Design the bearing housing of a wheel arm on a small four-wheeled robot. The arm swings 16° on a fixed 12 mm shaft.

- Two flanged bronze bushes are pressed in from the ends: 16 mm outside, 10 mm long under the flange, flange 20 × 2.
- The bushed housing lies between two washers 38.4 mm apart and needs 0.4 mm of float.
- An O-ring of 2.5 mm cord lies round each flange and seals on a circle of 22.5 mm.
- The arm is an 8 mm plate of 6061-T6 with a 21.2 mm hole. Its outer face is flush with the housing's outer end.
- Worst load, in a laden sideways skid that nearly tips the robot: 290 N across the shaft, 110 N along it and a tilting moment of 11 N m.
- Road spray and grit. 1,000 a year.

The washers set the length: 38.4 less two 2 mm flanges and 0.4 of float leaves 34 mm. That puts the bushes' middles 26 mm apart, so the harder pressed one carries at most about 11,000/26 + 145 = 570 N. On 12 × 12 mm of bronze that is under 4 MPa. The flanges take the push along the shaft.

The housing is turned from 6061-T6, the arm's own alloy, so the two can be welded. A 21 mm spigot, 8 mm long, centres it in the plate, and a shoulder sets it square. Beyond the shoulder it is 24 mm across. After the edge's 0.5 mm chamfer the inner end is flat out to 23 mm, just enough for the O-ring's 22.5 mm circle. At the outer end that ring seals on the flush plate.

Welding distorts a bore, so the 16 H7 seat is finished afterwards, right through, which keeps the bushes in line. Its ends are chamfered by 0.4 for pressing in.

The model, in FreeCAD:

```python
"""Arm hub."""

import FreeCAD as App
import Part
from FreeCAD import Vector

ARM_T = 8
ARM_HUB_D = 24
ARM_HUB_SPIGOT = 21
ARM_HUB_L = 34
BUSH_D = 16


def lathe_form(*points):
    """Revolves the outline (radius, z) about Z."""
    outline = [Vector(x, 0, z) for x, z in points]
    section = Part.Face(Part.makePolygon(outline + outline[:1]))
    return section.revolve(Vector(0, 0, 0), Vector(0, 0, 1), 360)


ARM_HUB_OUTSIDE = [(ARM_HUB_SPIGOT / 2 - 0.5, 0), (ARM_HUB_SPIGOT / 2, -0.5), (ARM_HUB_SPIGOT / 2, -ARM_T), (ARM_HUB_D / 2, -ARM_T),
                   (ARM_HUB_D / 2, 0.5 - ARM_HUB_L), (ARM_HUB_D / 2 - 0.5, -ARM_HUB_L)]

r = BUSH_D / 2  # H7
hub = lathe_form(*ARM_HUB_OUTSIDE, (r + 0.4, -ARM_HUB_L), (r, 0.4 - ARM_HUB_L), (r, -0.4), (r + 0.4, 0))

result = hub
Part.show(result)
```
